- Two of these, left and right, carry the upright plate of a small belt-drive motor on a flat ledge inside a robot's elbow.
- Datum: the elbow's centre plane and the ledge.
- Ledge: one M4 thread for each mount, 38.5 mm from the centre plane. The ledge starts 28 mm from that plane and ends 5 mm behind the threads.
- Motor plate: its face stands 6 mm behind those threads. It has an M4 slot on each side, 29.5 mm from the centre plane and 7 mm above the ledge, and slides up and down there to tension the belt.
- Room on each side: 20 to 45 mm from the centre plane, between the pulley and a cover screw.
- The belt pulls the plate down with about 150 N, shared by the two.
- 1,200 a year.

One screw goes down into the ledge and one comes in level from the plate, so a plain block with two crossing directions does the job. It is milled from 6061 bar, 18 by 12 by 14 mm high.

The holes are 9 mm apart along the block, as the threads and slots ask, so the two screws pass each other. The upright hole is a 4.5 mm clearance hole. The level one is tapped M4 right through the 12 mm depth. That lets the same block, turned half round, serve the other side with the plate on its opposite face, and one part number covers both.

The block takes up 25 to 43 mm from the centre plane, clear of pulley and cover screw. Each carries about 75 N, which is little for an M4 screw. The 18 by 12 foot overhangs the ledge by 3 mm toward the pulley and 1 mm toward the plate. The 15 by 11 mm that bears keeps it square while the plate is being slid.

The part in CadQuery (millimetres):

```python
"""Plate mount. The origin is the middle of its foot, on the ledge and 34 mm from the elbow's centre plane; +x points away from that plane."""

import cadquery as cq

CLEAR = {3: 3.4, 4: 4.5, 5: 5.5, 6: 6.6, 12: 13.5}
MOUNT = (18, 12, 14)
MOUNT_HOLES = 4.5

result = (
    cq.Workplane("XY")
    .box(*MOUNT, centered=(True, True, False))
    .faces(">Z")
    .workplane(origin=(MOUNT_HOLES, 0, MOUNT[2]))
    .hole(CLEAR[4])
    .faces(">Y")
    .workplane(origin=(-MOUNT_HOLES, MOUNT[1] / 2, MOUNT[2] / 2))
    .hole(4)
)
```
